Wires and two air hoses pass loose through the shoulder joint of a robot arm and twist by up to 180° each way, thousands of times a day; this part keeps them off the metal of the bore. The bore is 26 mm across and 129.1 mm long from its rear mouth, the datum, to its front face, with a 45° chamfer of 0.3 mm at the rear and 1 mm at the front, and is made up of several pieces that turn together. Behind the datum a fixed hole of 28.5 mm runs on for 1.4 mm, up to a fixed steel bracket that crosses part of its end, and neither may be touched; once the liner is in and flared, a seal for a 28 mm shaft is slid on over its rear end; the joint is greased and stands indoors, and 800 parts are needed a year.

The wires need a slippery, unbroken wall over the joints between the pieces, and as much of the 26 mm bore as possible. PTFE tube gives low friction without depending on the grease. I cut it from stock tube, since the shape is a plain length and needs no mould. Only the flares take a tool: a heated 45° cone, held in place until the PTFE is cold, as a cold flare would creep back.

The tube is 25.9 mm outside, so it slides in with 0.1 mm of play, and its 0.4 mm wall leaves 25.1 mm for the wires. Both ends are flared at 45° after fitting. The flares lie on the chamfers, hold the liner endwise and give the wires a sloping mouth instead of an edge. They reach 27.5 mm across, so the 28 mm seal slides on over the rear one, which then turns clear inside the fixed 28.5 mm hole. Over the flares the fitted liner is 129.9 mm long; the rear flare stands 0.7 mm out of the mouth, half of the room there.

The model, in CadQuery:

```python
"""Bore liner J2. PTFE tube through the whole joint, flared onto the chamfers at both ends after fitting: the turning cables touch no steel.

Drawn as fitted: the datum, the bore's rear mouth, lies at z = -38.6, and +z points to the front.
"""

import math
import cadquery as cq

# Motor adapter
belt = 15  # width
ROOF = 8.5  # of the motor adapter
belt_room = belt + 4
adapter_height = belt_room + ROOF

# Sensor, bearing and gear
thick = 15.5  # of the sensor
roller_width = 16
seal_width = 8
SEAL_STOP = 1.5
sleeve = seal_width + SEAL_STOP
ring = sleeve + 1.5
cup = 43  # length
collar = 5  # of the output hub, between the cup and the bearing
tube = (28, 26)  # cable guide: outside, inside

PLATE_RIM = 10  # the edge of a joint plate that shows beside the seam
PLATE = PLATE_RIM + 2.5
LINER = (0.4, 0.8)  # wall, reach of its flares
LINER_PLAY = 0.1
MOUTH_CHAMFERS = (0.3, 1)  # at both ends of the cables' bore: in the guide tube, in the sensor

length = cup + collar + roller_width  # to the front of the crossed roller bearing
face = length + ring + thick  # where the next link is bolted on
back = -PLATE - adapter_height  # the top of the adapter's bridge
tube_start = back + sum(LINER) + 0.2

(wall, flare), gap = LINER, LINER_PLAY / 2
outside, slant, mitre = tube[1] / 2 - gap, wall / math.sqrt(2), wall * math.tan(math.pi / 8)
lip = [(outside, 0), (outside + flare, flare), (outside + flare - slant, flare + slant), (outside - wall, mitre)]
start, end = tube_start + MOUTH_CHAMFERS[0] + gap, face - MOUTH_CHAMFERS[1] - gap

liner = (
    cq.Workplane("XZ")
    .polyline([*((r, start - z) for r, z in lip), *((r, end + z) for r, z in reversed(lip))])
    .close()
    .revolve(360, (0, 0), (0, 1))
)

result = liner
```
